- Frame of a needle gripper for cloth. It carries two air cylinders, guides ten needles and presses on the stack.
- Datum: centre of the mounting plane; X along, Y across, Z to the goods.
- Robot side: four M4 on a 20 x 20 mm square, and a central G1/8.
- Cylinders: 25 mm square. Rear faces centred at X ±9.3, Z 31.7, axes outward and 30° down. Each has a 6 mm centring hole, 2 mm deep, for a sleeve 4 mm long, and through holes for M3 screws on a 15.5 mm square; screws reach 6.5 mm past the rear face.
- Needles: 1.2 mm, parallel to each rod. Three lie 15.3 mm above it and two 20.3, in ten lanes 2.3 mm apart.
- Points stop at Z 63.1, at least 6 mm proud; withdrawn to Z 55.6, they must be hidden.
- Needles take up to 1 N m per side from their drive.
- Pressing force: 50 N anywhere on the face, which must fit within 40 x 40 mm.
- 500 a year.

Needles and rods must run parallel, so seats and guides belong in one piece. It is milled from 6061-T6 and anodised.

The contact face lies at Z 56: points stand 7.1 mm out and withdraw 0.4 mm behind it. It measures 31.5 x 30.6 mm inside its bevels. The head's flanks are square to the needles, so the 1.4 mm guides start without the drill wandering. Lanes of 2.3 mm leave 0.9 mm between bores. Funnels of 2.4 mm catch the points. The lower ones are sunk 3 mm, which leaves about 13 mm of guide; the upper guides are about 7 mm long.

Each cylinder gets two M3 threads on a diagonal. With both lower screws at the same Y, their holes would meet in the web.

The space between the cylinders leaves a waist 4.85 mm thick and 25 wide. With 50 N at the face's edge it bends with 50 x 15.75 / 98 = 8 MPa, and a corner load makes that about 10, far below the alloy's 240 MPa yield.

CAD program (CadQuery, mm):

```python
"""Body."""

import math
import cadquery as cq

HEIGHT = 56
WIDTH = 32
ANGLE = 30  # of needles and rods to the contact face
SIN, COS, TAN = (f(math.radians(ANGLE)) for f in (math.sin, math.cos, math.tan))
BEVEL = 0.7  # round the front and back faces of foot and head
EDGE = 0.4  # along the body's shoulders
LEAD_IN = 0.3  # at the mouths of holes
SPOT_L = 0.1  # a mouth that is spotted with a drill has this much of its full diameter
M3, M4, M5, M8 = 3, 4, 5, 8
PITCH = {M3: 0.5, M4: 0.7, M5: 0.8, M8: 1}  # M8 has the fine pitch
CORE = {d: d - pitch for d, pitch in PITCH.items()}
# Each cylinder's slide has its own frame: Z runs outward along the rod from the middle of the seat, Y up toward the needles, X across.
SEAT_X, SEAT_Z = 9.3, 31.7
WEB_W = 25
SEAT_HALF = 13.75
FLANK = -5.6  # the head's flanks, along the slide
HEAD_L, HEAD_H = 31.5, 9
FOOT_L = 31
GUIDE_D = 1.4
FUNNEL_D, RELIEF_L = 2.4, 3  # a funnel leads each point into its guide, and is sunk this deep before the long lower ones
SHOULDER_EDGE_L = 3.3  # the shoulder's bevel runs out before the flank
MOUNT_SQUARE, MOUNT_THREAD, MOUNT_DRILL = 20, 8, 10.5  # four M4 for a 20 x 20 robot adapter
STEM_D = 9.73
STEM_CORE = 8.8
STEM_THREAD, STEM_DRILL = 10, 13
SEAT_THREAD, SEAT_DRILL = 9, 10.5  # M3 for the cylinder screws
NEEDLE_L = 48  # the guides are cut half as deep, which takes them out through the contact face
LANE = 2.3  # from one needle to the next across the head, both banks counted
LOWER_ROW, UPPER_ROW = 15.3, 20.3  # above the rod
LOWER = [(k * LANE, LOWER_ROW) for k in (-4.5, -0.5, 3.5)]
UPPER = [(k * LANE, UPPER_ROW) for k in (-1.5, 2.5)]
FIXING_SQUARE = 15.5
FIXINGS = [(x * FIXING_SQUARE / 2, y * FIXING_SQUARE / 2) for x in (1, -1) for y in (1, -1)]
CENTRING_D = 6
SLEEVE_SEAT, SLEEVE_DRILL, REAM_SHORT = 2.2, 5.8, 0.5
SCREWS = [(x, y) for x, y in FIXINGS if x == y]


def on_slide(along, up):
    """x and z of a point in the right slide's frame."""
    return SEAT_X + along * COS + up * SIN, SEAT_Z - along * SIN + up * COS


def up_to(x, along, up, slope):
    """Where the line through a point of the slide, with that slope, reaches x."""
    x0, z0 = on_slide(along, up)
    return x, z0 + (x - x0) * slope


def both_sides(half):
    return [*half, *[(-x, z) for x, z in reversed(half)]]


RIGHT = cq.Plane(origin=(SEAT_X, 0, SEAT_Z), xDir=(0, 1, 0), normal=(COS, 0, -SIN))
LEFT = cq.Plane(origin=(-SEAT_X, 0, SEAT_Z), xDir=(0, -1, 0), normal=(-COS, 0, -SIN))
SIDES = (RIGHT, LEFT)
BELOW = cq.Plane(origin=(0, 0, 0), xDir=(1, 0, 0), normal=(0, 0, -1))
WAIST, SHOULDER, NECK = on_slide(0, -SEAT_HALF), on_slide(0, SEAT_HALF), on_slide(FLANK, SEAT_HALF)
HEAD_Z = HEIGHT - HEAD_H
FOOT = [(FOOT_L / 2, 0), up_to(FOOT_L / 2, 0, -SEAT_HALF, -TAN), WAIST]
HEAD = [(NECK[0] + (HEAD_Z - NECK[1]) * TAN, HEAD_Z), up_to(HEAD_L / 2, FLANK, SEAT_HALF, 1 / TAN), (HEAD_L / 2, HEIGHT)]
OUTLINE = [*FOOT, SHOULDER, NECK, *HEAD[1:]]
MOUNTS = [(x * MOUNT_SQUARE / 2, y * MOUNT_SQUARE / 2) for x, y in ((1, 1), (-1, 1), (-1, -1), (1, -1))]


def hole(*steps, mouth=0):
    """The room of a hole that runs down from z = 0. A step is (diameter, depth, angle of its floor); mouth is a 45 degree lead-in."""
    radii = [step[0] / 2 for step in steps] + [0]
    section = [(0, 0), (radii[0] + mouth, 0)] + [(radii[0], -mouth)] * bool(mouth)
    for (_, depth, angle), r, inner in zip(steps, radii, radii[1:]):
        section += [(r, -depth), (inner, -depth - (r - inner) * math.tan(math.radians(90 - angle / 2)))]
    return cq.Workplane("XZ").polyline(section).close().revolve(360, (0, 0), (0, 1)).val()


def tapped(d, thread, drill, angle=140):
    return (d, thread, 180), (CORE[d], drill, angle)


def placed(room, plane, points):
    """The room of a hole at each of the points on a plane."""
    return cq.Workplane(plane).pushPoints(points).eachpoint(lambda loc: room.moved(loc), True)


mount = hole(*tapped(M4, MOUNT_THREAD, MOUNT_DRILL), mouth=LEAD_IN)
stem = hole((STEM_D, STEM_THREAD, 180), (STEM_CORE, STEM_DRILL, 140), mouth=LEAD_IN)
centring = hole((CENTRING_D, SLEEVE_SEAT, 180), (SLEEVE_DRILL, SLEEVE_SEAT + REAM_SHORT, 180), mouth=LEAD_IN)
fixing = hole(*tapped(M3, SEAT_THREAD, SEAT_DRILL, 118), mouth=LEAD_IN)
lower_guide, upper_guide = (hole((FUNNEL_D, sunk, 118), (GUIDE_D, NEEDLE_L / 2, 118)) for sunk in (RELIEF_L, SPOT_L))

body = cq.Workplane("XZ").polyline(both_sides(OUTLINE)).close().extrude(WEB_W / 2, both=True)
for profile in (FOOT, HEAD):  # foot and head stand proud of the web
    body = body.union(cq.Workplane("XZ").polyline(both_sides(profile)).close().extrude(WIDTH / 2, both=True))
body = body.faces("<Y or >Y").edges().chamfer(BEVEL)
for side in SIDES:  # bevels on the shoulders
    body = body.cut(
        cq.Workplane(side)
        .pushPoints([(WEB_W / 2, SEAT_HALF), (-WEB_W / 2, SEAT_HALF)])
        .polygon(4, 2 * EDGE)
        .extrude(-SHOULDER_EDGE_L)
    )
body = body.cut(placed(mount, BELOW, MOUNTS)).cut(placed(stem, BELOW, [(0, 0)]))
for side in SIDES:
    body = (
        body.cut(placed(centring, side, [(0, 0)]))
        .cut(placed(fixing, side, SCREWS))
        .cut(placed(lower_guide, side, [(x, y, FLANK) for x, y in LOWER]))
        .cut(placed(upper_guide, side, [(x, y, FLANK) for x, y in UPPER]))
    )

result = body
```
